At the tail of a small outdoor vehicle, a range sensor has to sit well out to each side, and this piece carries it from the welded steel frame. All sizes are from the vehicle's centre line and the frame's top. The frame's rail is 25.4 mm high, with its outer face at 97 mm. The sensor's bracket is 44 mm wide, centred at 190 mm, lies on the level of the frame's top, and has two 6.6 mm holes at 178.5 and 201.5 mm. Somebody may push the sensor with 200 N in any direction, 80 mm above the frame's top. The rear tyre's inner face is at 286 mm. We need 120 a year.

A stub of 25.4 mm square S355 tube with a 1.6 mm wall matches the rail's height, so it welds on with its top level and needs no packing under the bracket.

Pushed down, it is a cantilever: 200 N × 93 mm = 18.6 N m on 1,082 mm³, about 17 MPa at the weld. Pushed fore and aft, the sensor's height twists it with 18.5 N m, and the closed section takes that at about 10 MPa. The same push also bends it over the 93 mm, at 17 MPa. Together that is √(17² + 3 × 10²), about 25 MPa, and S355 yields at 355.

It is sawn 120 mm long. That ends it at 217 mm, 5 mm past the bracket and 69 mm short of the tyre. The wall is too thin for M6 threads, so two 9 mm holes take rivet nuts, countersunk so that the bracket lies flat.

The part in FreeCAD (millimetres):

```python
"""Outrigger. The origin is the tube's middle, 156.7 from the vehicle's centre line; y runs outboard, and the frame's top is at z = 12.7."""

import FreeCAD as App
import Part
from FreeCAD import Vector

TUBE = 25.4
TUBE_WALL = 1.6
TUBE_R = 2.5
RIVNUT_HOLE = 9
RIVNUT_HEAD = 10
TOP_RAIL_X = 84
RAIL_OUTSIDE = TOP_RAIL_X + TUBE / 2
OUTRIGGER_L = 120
REAR_SENSOR_X = 190
SENSOR_SCREW = 11.5


def rounded_bar(length, w, r):
    """A square bar along y, with its long edges rounded."""
    bar = Part.makeBox(w, length, w, Vector(-w / 2, -length / 2, -w / 2))
    return bar.makeFillet(r, [e for e in bar.Edges if abs(e.Length - length) < 1e-6])


def tube(length):
    """A length of tube along y."""
    bore = rounded_bar(length, TUBE - 2 * TUBE_WALL, TUBE_R - TUBE_WALL)
    return rounded_bar(length, TUBE, TUBE_R).cut(bore)


def rivnut_holes(part, places):
    """Holes down through the top wall, each with a 90 degree countersink."""
    down = Vector(0, 0, -1)
    sink = (RIVNUT_HEAD - RIVNUT_HOLE) / 2
    for place in places:
        part = part.cut(Part.makeCylinder(RIVNUT_HOLE / 2, 2 * TUBE_WALL, place, down))
        part = part.cut(Part.makeCone(RIVNUT_HEAD / 2, RIVNUT_HOLE / 2, sink, place, down))
    return part


RIVNUTS = [Vector(0, REAR_SENSOR_X + s * SENSOR_SCREW - RAIL_OUTSIDE - OUTRIGGER_L / 2, TUBE / 2) for s in (-1, 1)]


def make_outrigger():
    return rivnut_holes(tube(OUTRIGGER_L), RIVNUTS)


result = make_outrigger()
Part.show(result)
```
